This part stands the lift's mast on the cell's deck. All positions are (across, back) from the lifting column's axis. The mast is a steel box 260 x 140, centred at (0, 218), and brings down up to 860 N m. The lifted weight, up to 1.3 kN, hangs on the ball screw and comes down through its bearing.

The deck has M10 threads at (±125, -195), (±125, -70), (±125, 45), (±50, 118) and (±110, 304). Four posts of 24 diameter, each on a 0.5 shim, carry the ball screw's bearing at (±95, -150) and (±95, -15), held by M8 screws from above. That bearing must end up parallel to the mast's rails within 1 in 2,000. Two polyurethane buffers with M6 studs 10 long stand at (±106, 89).

The cabinet leaves 308 across and ends 317 behind the axis. We build 300 a year.

Mast and screw bearing have to share one true base, so a single plate carries both: S235, 290 x 530 and 20 thick, reaching from 215 in front of the axis to 315 behind it. It is laser-cut and welded to the mast, and the holes are drilled and tapped afterwards.

Welding warps it, so the posts don't stand on the raw face. Two strips 30 wide, across the plate at -150 and -15, are ground 0.5 deep after stress relief, in the same set-up as the rails' seats. The 0.5 shims bring the posts level with the plate again, and peeling them takes out what error is left.

Ten 11 mm holes take the deck's screws. The six at 125 all lie in front of the mast, so the four next to it take most of its moment. With the whole 860 N m acting sideways on one rear screw alone, 255 from the plate's far edge, that screw pulls about 860 / 0.255 = 3.4 kN, which is light for M10. The posts' M8 threads get 19.5 mm of steel, and the buffers' M6 threads go right through.

The part in OpenSCAD (millimetres):

```openscad
// Mast sole.

$fn = 96;

COLUMN = 160;
FACING = 0.5;
MAST_D = 140;
PAD_T = 10;
PAD_GRIND = 0.5;
SOLE_W = 290;
SOLE_Y = [-215, 315];
SOLE_T = 20;
SOLE_BOLTS = [
    for (x = [-125, 125], y = [-195, -70, 45]) [x, y],
    for (x = [-50, 50]) [x, 118],
    for (x = [-110, 110]) [x, 304]
];
RAIL_Y = 138.5;
CARRIAGE_T = 19;
BUFFER_X = 106;
POST_X = 95;
POST_Y = [-150, -15];
// the posts stand on two lands that are ground square to the rail pads, each on a shim that is peeled to set the screw parallel to the rails
LAND_W = 30;
SHIM_T = 0.5;
POSTS = [for (s = [-1, 1], y = POST_Y) [s * POST_X, y]];
MAST_Y = RAIL_Y + PAD_T - PAD_GRIND;

CARRIAGE_Y = COLUMN / 2 - FACING;
BUFFERS = [for (s = [-1, 1]) [s * BUFFER_X, CARRIAGE_Y + CARRIAGE_T / 2]];

CORNER_R = 8;
MAST_HOLE_R = 15;
POST_TAP = 8;
BUFFER_TAP = 6;
BOLT_CLEAR = 11;  // M10
eps = 0.5;

module outline() {
    offset(r = CORNER_R) offset(delta = -CORNER_R)
        translate([-SOLE_W / 2, SOLE_Y[0]])
            square([SOLE_W, SOLE_Y[1] - SOLE_Y[0]]);
}

// Holes through the sole.
module bores(d, points) {
    for (p = points)
        translate([p[0], p[1], -eps])
            cylinder(d = d, h = SOLE_T + 2 * eps);
}

module mast_sole() {
    difference() {
        linear_extrude(SOLE_T)
            difference() {
                outline();
                translate([0, MAST_Y + MAST_D / 2]) circle(MAST_HOLE_R);
            }

        for (y = POST_Y)
            translate([-SOLE_W / 2 - eps, y - LAND_W / 2, SOLE_T - SHIM_T])
                cube([SOLE_W + 2 * eps, LAND_W, SHIM_T + eps]);

        bores(POST_TAP, POSTS);
        bores(BUFFER_TAP, BUFFERS);
        bores(BOLT_CLEAR, SOLE_BOLTS);
    }
}

mast_sole();
```
